When a toy quadcopter's battery slides home, two fixed contacts in the bay enter slits in its nose. Each carries up to 12 A to a soldered 22 AWG lead.

Datum: the top of the plastic deck in front of the bay, at its edge; x toward the battery, z up.

- On the deck: a pilot hole for a 1.4 mm self-tapping screw at x -3.6, and a 1.2 mm peg, 0.9 mm high, at x -8.9.
- The battery's nose stops at x 2.8, or 2.2 if pushed hard.
- Its slit is 4.3 mm wide and 0.8 mm high, with the floor at z -3.85. The contact's underside runs at that level.
- Inside, a sprung clip grips the contact at x 5.7, from above and below, with about 3 N. Allow at least 2 mm of wipe past that point.
- The clip does the springing; this part should stay put.

As the spring is in the battery, this can be a plain stiff blade. Brass conducts better than a spring bronze and is easily stamped and bent. It is plated for the sliding contact.

The strip is 3.6 x 0.5 mm, which leaves 0.7 mm of width and 0.3 mm of height in the slit. Its 1.8 mm² carries 12 A over some 15 mm with under 0.1 W of heat.

It lies 10.6 mm along the deck, bends down past the edge and bends forward again, 3.85 mm lower. The upright part ends at x 1.0, clear of the battery's nose even when pushed. The tip reaches x 8.5, 2.8 mm past the clip's grip, so the battery's exact place doesn't matter.

One screw holds it, through a 1.6 mm hole. A 1.3 mm hole over the peg stops it turning, and a 1 mm hole between them takes the lead.

The model, in build123d:

```python
"""Bay contact."""

import math
from functools import cache
from build123d import *

SMALL, LARGE = 1.4, 1.7  # self-tapping screws
CLEAR = {SMALL: 1.6, LARGE: 1.9}
Z_UPPER = 34.5  # top of the deck
BULKHEAD = 13
PEG_D = 1.2
LID_T = 0.95
PACK_Z1 = Z_UPPER - 0.15 - LID_T
CONTACT_W = 3.6
CONTACT_T = 0.5
CONTACT_R = 0.5
CONTACT_START, CONTACT_TIP_X, CONTACT_SCREW_X, CONTACT_WIRE_X, CONTACT_PEG_X = 23.6, 4.5, 16.6, 19.4, 21.9
CLIP_T = 0.35
CHARGE_Z = PACK_Z1 - 3.1  # upper face of the board in the battery that carries the clips
CONTACT_Z = CHARGE_Z + CLIP_T  # the blades' underside


def cone(at, z0, d0, z1, d1):
    plane = Plane((at[0], at[1], z0), z_dir=(0, 0, z1 - z0))
    return Solid.make_cylinder(d0 / 2, abs(z1 - z0), plane) if d0 == d1 else Solid.make_cone(d0 / 2, d1 / 2, abs(z1 - z0), plane)


def pin(at, z0, z1, d):
    return cone(at, z0, d, z1, d)


def bent_strip(flats, bends, thickness, radius, width):
    """A strip whose underside starts at the origin and runs along +x; a positive bend folds it up."""
    at, heading, under, over = Vector(0, 0, 0), 0, [], []
    way = lambda degrees: Vector(math.cos(math.radians(degrees)), 0, math.sin(math.radians(degrees)))
    for flat, bend in zip(flats, (*bends, 0)):
        up, end = way(heading + 90), at + way(heading) * flat
        under.append(Edge.make_line(at, end))
        over.append(Edge.make_line(at + up * thickness, end + up * thickness))
        at = end
        if bend:
            r = radius + thickness if bend > 0 else -radius
            centre = end + up * r
            for edges, reach in ((under, r), (over, r - thickness)):
                edges.append(Edge.make_three_point_arc(*[centre - way(heading + 90 + bend * f) * reach for f in (0, 0.5, 1)]))
            heading += bend
            at = centre - way(heading + 90) * r
    ends = [Edge.make_line((0, 0, 0), (0, 0, thickness)), Edge.make_line(at, at + way(heading + 90) * thickness)]
    return Solid.extrude(Pos(0, -width / 2) * Face(Wire(under + over + ends)), (0, width, 0))


CONTACT_FLATS = (CONTACT_START - BULKHEAD, Z_UPPER - CONTACT_Z - 2 * CONTACT_R - CONTACT_T, BULKHEAD - 2 * CONTACT_R - CONTACT_T - CONTACT_TIP_X)
CONTACT_BENDS = (-90, 90)
CONTACT_HOLES = [(CONTACT_START - x, d) for x, d in ((CONTACT_SCREW_X, CLEAR[SMALL]), (CONTACT_WIRE_X, 1), (CONTACT_PEG_X, PEG_D + 0.1))]


@cache
def make_bay_contact():
    """A stiff blade; it wipes 2.8 past the clip's grip, so that the battery's place along the bay doesn't matter.
    Origin: under the end that lies on the deck, 10.6 behind the deck's edge; x runs toward the battery, z up.
    The x places among the constants count the other way, with the deck's edge at BULKHEAD."""
    with BuildPart() as contact:
        add(bent_strip(CONTACT_FLATS, CONTACT_BENDS, CONTACT_T, CONTACT_R, CONTACT_W))
        add([pin((x, 0), 0, 1, d) for x, d in CONTACT_HOLES], mode=Mode.SUBTRACT)
    return contact.part


result = make_bay_contact()
```
